This part joins a threaded port to a soft PVC tube of 1.59 mm bore and 3.18 mm outside, and carries air, water or buffers at 7 bar between them. Measured from the port's face, the port has a 90 degree countersink, 6.9 to 7.4 mm wide at the face, then at least 6.35 mm of 1/4-28 UNF-2B thread with an unfinished floor; on the other side the part may stand out 11 mm, with the tube pushed on by hand along the same axis and no room for a clamp. A 5/16 in spanner tightens it to 0.3 N m, the tube pulls with 15 N straight or sideways at the open end, 100 ml/min of water may lose 0.1 bar, and it works from -23 to 66 °C with ethanol flushing, at 1,000,000 a year and low cost.

With no floor to seal on, a 120 degree cone behind the thread bears on the countersink's rim. It is unbroken from 6.3 to 7.85 mm diameter, so it covers every rim allowed.

The tube grips a sharp 2.4 mm barb edge, 51% over its bore, with a 1.85 mm shank behind. That shank would see about 98 MPa from 15 N sideways, so a 6.35 mm ring on two legs surrounds the barb. The tube leans on it, and the legs see about 25 MPa at most.

PA6 is tough and cheap, and the volume pays for an injection mould. It opens along the axis, which keeps seams off the sealing cone and the barb's cone. Two side jaws form the thread and hexagon, and reach the shank through opposite windows. Six pockets thin the 7.85 mm hexagon against sinking.

The 1.0 mm bore loses about 0.05 bar; it widens towards the thread, so one core pin forms it all.

CAD program (CadQuery, mm):

```python
"""Body. Its axis is Z, with z = 0 on the hexagon's front face and the barb toward -Z.

The port's face lies at z = 4.4 to 4.6, by the width of its countersink. The mould's jaws draw along Y.
"""

from math import ceil, cos, radians, tan
import cadquery as cq

DRAFT = 1
OVERLAP = 0.2  # of features that grow out of each other
HEX_FLATS = 7.85  # for a 5/16 in spanner
HEX_EDGE_LENGTH = 3.6
CONE_ANGLE = 120  # included, front chamfer and sealing cone alike
COLLAR_D, COLLAR_LENGTH = 6.3, 0.1  # at the cone's foot, clear of the countersink; the thread's seams end here
THREAD_D = 6.2  # 1/4-28 UNF class 2A allows 6.16 to 6.32
PITCH_D = 5.69  # the middle of the class, 5.65 to 5.73
ROOT_D, ROOT_R = 5.2, 0.12
PITCH = 0.907
FLANK_ANGLE = 60
RIDGE_FROM = 4.15  # on the +X side, under the sealing cone
RIDGE_SINK = 0.01  # of its foot into the stud
THREAD_END = 8.9
THREAD_END_D = 5.0
POCKET_FROM = 1.0
POCKET_LENGTH = 2.05
FLAT_POCKET_WIDTH = 3.0
FLAT_POCKET_FLOOR_D = 6.3
FLAT_POCKET_DRAFT = 10
WEDGE_POCKET_FLOOR = 0.85  # from the parting plane
WEDGE_POCKET_WALL = 2.95  # from the axis
WEDGE_POCKET_DRAFT = 5
SHROUD_D = 6.35
SHROUD_LENGTH = 5.2
SHROUD_ROOT_R = 0.7
RIM_R = 0.2
MOUTH_D = 4.3
MOUTH_R = 0.4
RING_BORE = 4.0  # at the windows
WINDOW_LENGTH = 2.6
WINDOW_WIDTH = 4.1
WINDOW_CORNER_R = 0.6
WINDOW_DRAFT = 2
NOSE_D = 1.6
NOSE_R = 0.2
BARB_D = 2.4  # the lead-in cone runs straight on to this sharp edge, which stretches the tube's bore by half
SHANK_D = 1.85  # the tube shrinks onto it behind the edge, and stays stretched
SHANK_ROOT_D = 2.3
SHANK_TAPER_LENGTH = 1.6
SHANK_ROOT_R = 0.4
BORE_D = 1.0  # narrowest at the nose
BORE_DRAFT = 0.5
REAR_BORE_D = 3.0
FUNNEL_FROM, FUNNEL_TO, FUNNEL_R = 0.3, 1.2, 0.6  # cores out the hexagon's front


def slope(angle):
    return tan(radians(angle))


def cone_rise(from_d, to_d):
    """Length of the hexagon's cones between two diameters."""
    return (from_d - to_d) / 2 / slope(CONE_ANGLE / 2)


HEX_CORNERS = HEX_FLATS / cos(radians(30))
HEX_EDGE_TO = cone_rise(HEX_CORNERS, HEX_FLATS) + HEX_EDGE_LENGTH
COLLAR_FROM = HEX_EDGE_TO + cone_rise(HEX_CORNERS, COLLAR_D)
THREAD_FROM = COLLAR_FROM + COLLAR_LENGTH
POCKET_MIDDLE = POCKET_FROM + POCKET_LENGTH / 2
FLOOR_RISE = HEX_FLATS / 2 * slope(DRAFT)  # the windows' floor falls by its draft from the parting to the flats


def half_section(*points):
    """An outline of (diameter, z) points, to be revolved."""
    return cq.Sketch().polygon([(d / 2, z) for d, z in (*points, points[0])])


def round_corner(sketch, d, z, r):
    return sketch.reset().vertices(cq.selectors.NearestToPointSelector((d / 2, z, 0))).fillet(r).reset()


def revolved(sketch):
    return cq.Workplane("XZ").placeSketch(sketch).revolve()


def side_core(x, z, width, length, start, draft, rear_r=0):
    """A drafted opening along +Y, width x length about (x, z) at y = start, out to the hexagon's flat."""
    sections = []
    for y in (start, HEX_FLATS / 2):
        section = cq.Sketch().rect(width + 2 * (y - start) * slope(draft), length + 2 * (y - start) * slope(DRAFT))
        if rear_r:
            section = section.reset().vertices(">Y").fillet(rear_r).reset()
        sections.append(section.moved(cq.Location((x, z, -y))))
    return cq.Workplane("XZ").placeSketch(*sections).loft(ruled=True)


def threaded_stud():
    tip_d = PITCH_D + PITCH / 2 / slope(FLANK_ANGLE / 2)
    foot_d = ROOT_D - 2 * RIDGE_SINK
    flank, foot = (tip_d - foot_d) / 2 * slope(FLANK_ANGLE / 2), (PITCH - RIDGE_SINK) / 2
    turn = cq.Wire.makeHelix(PITCH, PITCH, PITCH_D / 2)
    vee = half_section((tip_d, 0), (foot_d, flank), (foot_d, foot), (foot_d - OVERLAP, 0), (foot_d, -foot), (foot_d, -flank))
    vee = round_corner(vee, tip_d, 0, (tip_d - THREAD_D) / 2)
    vee = round_corner(vee, foot_d, flank, ROOT_R)
    vee = round_corner(vee, foot_d, -flank, ROOT_R)
    ridge = cq.Workplane("XZ").placeSketch(vee).sweep(turn, isFrenet=True)

    stud = cq.Workplane("XY", origin=(0, 0, POCKET_MIDDLE)).circle(ROOT_D / 2).extrude(THREAD_END)
    for k in range(ceil((THREAD_END - RIDGE_FROM) / PITCH)):
        stud = stud.union(ridge.translate((0, 0, RIDGE_FROM + k * PITCH)))
    return stud.intersect(revolved(
        half_section((0, 0), (THREAD_END_D + 2 * THREAD_END, 0), (THREAD_END_D, THREAD_END), (0, THREAD_END))))


def pockets():
    start = FLAT_POCKET_FLOOR_D / 4
    width = FLAT_POCKET_WIDTH - 2 * (HEX_FLATS / 2 - start) * slope(FLAT_POCKET_DRAFT)
    part = side_core(0, POCKET_MIDDLE, width, POCKET_LENGTH, start, FLAT_POCKET_DRAFT)
    part = part.cut(cq.Workplane("XY").circle(FLAT_POCKET_FLOOR_D / 2).extrude(THREAD_END))
    for side in (1, -1):
        part = part.union(side_core(side * HEX_CORNERS / 2, POCKET_MIDDLE, HEX_CORNERS - 2 * WEDGE_POCKET_WALL,
                                    POCKET_LENGTH, WEDGE_POCKET_FLOOR, WEDGE_POCKET_DRAFT))
    return part.mirror("XZ", union=True)


def windows():
    """Both windows; their steel also forms the barb's back edge."""
    window = side_core(0, -(WINDOW_LENGTH + FLOOR_RISE) / 2, WINDOW_WIDTH, WINDOW_LENGTH - FLOOR_RISE, 0, WINDOW_DRAFT, WINDOW_CORNER_R)
    return window.mirror("XZ", union=True)


def passage():
    funnel_neck = BORE_D + 2 * (SHROUD_LENGTH + FUNNEL_FROM) * slope(BORE_DRAFT), FUNNEL_FROM
    funnel_rim = REAR_BORE_D - 2 * (THREAD_END - FUNNEL_TO) * slope(DRAFT), FUNNEL_TO
    section = half_section((0, -SHROUD_LENGTH), (BORE_D, -SHROUD_LENGTH), funnel_neck, funnel_rim, (REAR_BORE_D, THREAD_END), (0, THREAD_END))
    section = round_corner(section, *funnel_neck, FUNNEL_R)
    section = round_corner(section, *funnel_rim, FUNNEL_R)
    return revolved(section)


# Hexagon, with its front chamfer, sealing cone and collar
over_d = HEX_CORNERS + OVERLAP
envelope = half_section((0, 0), (HEX_FLATS, 0), (over_d, cone_rise(over_d, HEX_FLATS)),
                        (over_d, HEX_EDGE_TO - cone_rise(over_d, HEX_CORNERS)), (COLLAR_D, COLLAR_FROM),
                        (COLLAR_D, THREAD_FROM), (0, THREAD_FROM + cone_rise(COLLAR_D, 0)))
body = (
    cq.Workplane("XY")
    .polygon(6, HEX_CORNERS)
    .extrude(THREAD_END)
    .intersect(revolved(envelope))
    .union(threaded_stud())
    .cut(pockets())
)

# Shroud, flared into the hexagon, with the barb cone inside it
shroud = half_section((0, OVERLAP), (0, -SHROUD_LENGTH), (NOSE_D, -SHROUD_LENGTH),
                      (BARB_D, -WINDOW_LENGTH), (BARB_D, OVERLAP - WINDOW_LENGTH), (RING_BORE, OVERLAP - WINDOW_LENGTH),
                      (MOUTH_D, -SHROUD_LENGTH), (SHROUD_D, -SHROUD_LENGTH), (SHROUD_D, 0), (HEX_FLATS, 0))
shroud = round_corner(shroud, NOSE_D, -SHROUD_LENGTH, NOSE_R)
shroud = round_corner(shroud, MOUTH_D, -SHROUD_LENGTH, MOUTH_R)
shroud = round_corner(shroud, SHROUD_D, -SHROUD_LENGTH, RIM_R)
shroud = round_corner(shroud, SHROUD_D, 0, SHROUD_ROOT_R)
body = body.union(revolved(shroud)).cut(windows())

# Shank, flared into the windows' floor
floor = (SHANK_ROOT_D / 2 + SHANK_ROOT_R) * slope(DRAFT) - FLOOR_RISE
shank = half_section((0, -WINDOW_LENGTH - OVERLAP), (SHANK_D, -WINDOW_LENGTH - OVERLAP), (SHANK_D, -SHANK_TAPER_LENGTH),
                     (SHANK_ROOT_D, floor), (SHANK_ROOT_D + 2 * SHANK_ROOT_R, floor), (0, OVERLAP))
shank = round_corner(shank, SHANK_ROOT_D, floor, SHANK_ROOT_R)
body = body.union(revolved(shank)).cut(passage())

result = body
```
